- Raises the main guide column of a band saw from a milled steel pad in the base to its working height.
- Datum: the column's axis and the pad's face. The column's foot must sit at 176 mm.
- The foot is a disc of 160 with a spigot below, 120 in diameter and 4 long, and four M10 screws on a circle of 138.
- Room on the pad: 100 to the left, 102 to the front, 101 to the rear, where the lift cylinder's flange begins. The pad can be tapped and reamed.
- Tilting moment at the top: up to 3.9 kN m, from the saw frame's weight (6.5 kN x 0.415 m) and the cutting pull (2.5 kN x 0.475 m). The column must not lean or shift.
- Coolant and chips all round.
- 300 a year, with no money for permanent moulds.

The piece is a short, stiff tube on a square flange. In cast iron both come in one piece from a simple pattern with a round core, and sand casting needs no permanent mould.

The flange is 190 square, which leaves 6 mm to the lift cylinder's. Its corners hold four M12 screws, 152 apart, clear of the barrel. Two 8 mm dowels keep the pedestal from shifting.

The barrel measures 160 at the top and widens by 1° toward the flange, so that the pattern draws. A bore of 112 leaves a wall of 24, thick enough for the foot's M10 threads. At the weakest section, by the recess and those threads, 3.9 kN m gives about 15 N/mm² (3.9 x 10⁶ / 265,000).

Both ends carry 4 mm of stock and are faced on the lathe, as they set the column upright. The recess is 5 deep for a spigot of 4, so the foot rests on its rim.

The model, in CadQuery:

```python
"""Pedestal."""

import math
import cadquery as cq

CLEAR = {4: 4.5, 5: 5.5, 6: 6.6, 8: 9, 10: 11, 12: 13.5, 16: 17.5, 20: 21}
CAP_HEAD = {4: (7, 3), 5: (8.5, 4), 6: (10, 5), 8: (13, 6), 10: (16, 8), 12: (18, 10), 16: (24, 14)}  # head, key
CAST_STOCK = 4
DRAFT = 1
SPOT_FACE = 2
COLUMN_PAD_Z = (338, 360)
FOOT_SPIGOT = (120, 4)
COLUMN_SEAT = (536, 625)  # top of the pedestal, and of the bed's pad
PEDESTAL_D, PEDESTAL_BORE = 160, 112
PEDESTAL_H = COLUMN_SEAT[0] - COLUMN_PAD_Z[1]
PEDESTAL_DOWELS = [(s * 52, s * -84) for s in (1, -1)]

flange, top = 20 + SPOT_FACE, PEDESTAL_H + CAST_STOCK
slope = math.tan(math.radians(DRAFT))

# The flange's outline has its full size at the parting, CAST_STOCK below the machined foot
side = 190 - 2 * CAST_STOCK * slope
foot = cq.Sketch().rect(side, side).vertices().fillet(18 - CAST_STOCK * slope)
base = (
    cq.Workplane("XY")
    .placeSketch(foot)
    .extrude(flange, taper=DRAFT)
    .faces(">Z")
    .edges()
    .fillet(3)
)

column = (
    cq.Workplane("XZ")
    .polyline([
        (0, 0),
        (PEDESTAL_D / 2 + top * slope, 0),
        (PEDESTAL_D / 2 + CAST_STOCK * slope, PEDESTAL_H),
        (0, PEDESTAL_H),
    ])
    .close()
    .revolve(360, (0, 0, 0), (0, 1, 0))
)

# The hollow corner between column and flange
body = (
    base.union(column)
    .edges(cq.selectors.BoxSelector((-1, -1, flange - 1), (1, 1, flange + 1)))
    .fillet(7)
)

# Bore, spigot seat and the column's screw holes, from the top
body = (
    body.copyWorkplane(cq.Workplane("XY", origin=(0, 0, PEDESTAL_H)))
    .pushPoints([(0, 0)])
    .cboreHole(PEDESTAL_BORE, FOOT_SPIGOT[0], FOOT_SPIGOT[1] + 1)
    .copyWorkplane(cq.Workplane("XY", origin=(0, 0, PEDESTAL_H)))
    .polarArray(138 / 2, 45, 360, 4)
    .hole(10, 26)
)

# Spot-faced screw holes and dowel holes in the flange
result = (
    body.copyWorkplane(cq.Workplane("XY", origin=(0, 0, flange)))
    .rarray(152, 152, 2, 2)
    .cboreHole(CLEAR[12], CAP_HEAD[12][0] + 4, SPOT_FACE)
    .copyWorkplane(cq.Workplane("XY", origin=(0, 0, flange)))
    .pushPoints(PEDESTAL_DOWELS)
    .hole(8)
)
```
